A navigation lidar has to stand above people and goods, and this part carries its tray 372 mm above a saddle on a truck's 38 mm hoop tube. The lidar with its tray and cowl weighs about 2.6 kg, must not nod when the truck brakes at 1.3 m/s², and may be knocked with 200 N at its top, 110 mm above the tray's underside. A 7 mm and a 4 mm cable run down from a 24 mm hole in the tray to a 15 mm hole in the saddle, which gets a rubber bush with a 19 mm flange, put in from above once the post stands; one post goes on each of 200 trucks a year. The saddle is 6 mm plate bent down at the front: its flat top ends 11 mm ahead of the post's axis, where a bend of 14 mm outside radius begins.

A round tube holds the lidar equally stiffly in every direction and hides the cables, so the post is a plain length of 38 × 2 mm steel tube. It matches the hoop below, so one tube size serves both. It is sawn square to 372 mm and welded to saddle and tray, with no other work on it. The front of its foot overhangs the saddle's bend by 8 mm, and the gap under it grows to 2.5 mm at the outside. There the weld fills the gap through the full 2 mm wall; a plain fillet laid over it would hardly join the front of the post. At the very front the gap is 1.4 mm at the bore and widens outward, so the arc reaches the root, and the saddle's 6 mm plate backs the weld. The foot therefore needs no shaping.

A knock of 200 N at the lidar's top acts 482 mm above the saddle. With a section modulus of 1935 mm³ that gives 50 MPa, against 235. Braking puts only about 3 N on the head, which tilts it by a few hundred-thousandths of a radian.

The 34 mm bore leaves room for both cables, and for the bush's 19 mm flange on its way down to the saddle.

The model, in FreeCAD:

```python
"""Lidar post."""

import FreeCAD as App
import Part
from FreeCAD import Vector

HOOP_D = 38
HOOP_WALL = 2
HOOP_Z = 1683
SADDLE_T = 6
SADDLE_TOP = HOOP_Z + HOOP_D / 2 + SADDLE_T
TRAY_Z = 2080


def sleeve(outside, bore, length):
    base = Vector(0, 0, -length / 2)
    tube = Part.makeCylinder(outside / 2, length, base)
    return tube.cut(Part.makeCylinder(bore / 2, length, base))


# Sawn square; over the saddle's bend the weld fills the gap under the front of the foot, through the full wall
result = sleeve(HOOP_D, HOOP_D - 2 * HOOP_WALL, TRAY_Z - SADDLE_TOP)
Part.show(result)
```
